- Softens the blow when an air piston reaches its upper stop, up to 60 times a minute.
- Datum: the piston's top face, on the axis.
- Piston: a boss 20 mm across and 1.2 mm high stands on that face. The boss must still meet the flat stop wall, so that metal sets the end position.
- Stop wall: a 2 mm air hole opens at radius 14.5 and must not be closed. Elsewhere in the wall, a groove 4 mm wide and 0.4 mm deep runs from radius 8.75 to 15.25, and lets the air past a seated bumper to the whole piston face.
- Cylinder bore: 32 mm.
- Piston force: up to 528 N at 7 bar.
- Greased air space, 0 to 60 °C.
- It has to stay on the piston without glue.
- 1,500 a year.

A flat ring does the whole job, so it is cut from nitrile sheet on a steel-rule die, the cheapest tool there is for it. Nitrile stands the grease.

The sheet is 1.5 mm thick, so the ring stands 0.3 mm above the boss. It meets the wall first and gives by a fifth of its thickness before metal touches metal. At low air pressure it may not be squeezed fully, and the piston can then stop up to 0.3 mm short.

The hole is 19.4 mm, stretched over the 20 mm boss, and this grip holds the ring in place. The outside is 26 mm, or radius 13, before fitting. Stretched and squeezed, the ring bulges to a radius of about 13.9, which leaves most of the air hole open, from 13.5 to 15.5.

CAD program (build123d, mm):

```python
"""Bumper."""

from build123d import *

BOSS_D = 20
BUMPER_D, BUMPER_T, BUMPER_GRIP = 26, 1.5, 0.6

with BuildPart() as bumper:
    with BuildSketch():
        Circle(BUMPER_D / 2)
        Circle((BOSS_D - BUMPER_GRIP) / 2, mode=Mode.SUBTRACT)
    extrude(amount=BUMPER_T)

result = bumper.part
```
